Two little wheels on each game turn when a ball hits their vanes. Design the fixed support that such a wheel runs on; with 10,000 games that makes 20,000 a year.

The support stands on a plywood board, held down by a nail with a 1.6 mm shank and a 3.2 mm head. The underside of the head ends up 16 mm above the board. The wheel's hub is 4 long with a 2.5 bore, and stands on a PTFE washer of 2.7 × 6 × 0.5 mm. Its vanes start 5 mm from the axis and hang 10.5 below the hub's underside; they must not drag on the board. End play should be 0.3 to 1 mm, however hard the nail is driven.

Balls of 11 mm roll against the support between the vanes. A slow one should roll off and not settle there. No oil, indoor use.

End play that ignores the hammer means that the nail must press on the support and never on the wheel. So the pillar ends in a spigot that passes through washer and hub and meets the nail's head. Its length is 0.5 + 4 + 0.5 = 5 mm, the last 0.5 mm being the play.

That leaves 16 − 5 = 11 mm for the column. The hub then runs at 11.5 mm, and the vanes clear the board by 1 mm.

The column is 6 mm across. This carries the washer over its full width and keeps at least 2 mm from the vanes. A stout round surface also gives a slow ball less chance to balance between pillar and vane than a bare nail would.

Free-cutting brass C360 is turned from 6 mm bar, with spigot and bore cut in one chucking so that they run true. The spigot is 2.4 mm for the 2.5 mm hub. The 1.7 mm bore leaves it a wall of only 0.35 mm, enough for a nail's clamping but not for rough handling.

The part in CadQuery (millimetres):

```python
"""Spinner pillar. The nail's head bears on its spigot, which is longer than hub and washer by the end play."""

import cadquery as cq

FIELD_T = 9
POST_NAIL_L = 25
POST_PROUD = POST_NAIL_L - FIELD_T
HUB_L = 4
WASHER_T = 0.5
PILLAR_D, PILLAR_BORE, SPIGOT_D, END_PLAY = 6, 1.7, 2.4, 0.5  # stout, so that a slow ball rolls off it
SPIGOT_L = WASHER_T + HUB_L + END_PLAY
PILLAR_H = POST_PROUD - SPIGOT_L

pillar = (
    cq.Workplane("XY")
    .circle(PILLAR_D / 2)
    .extrude(PILLAR_H)
    .faces(">Z")
    .workplane()
    .circle(SPIGOT_D / 2)
    .extrude(SPIGOT_L)
    .faces(">Z")
    .workplane()
    .hole(PILLAR_BORE)
)

result = pillar
```
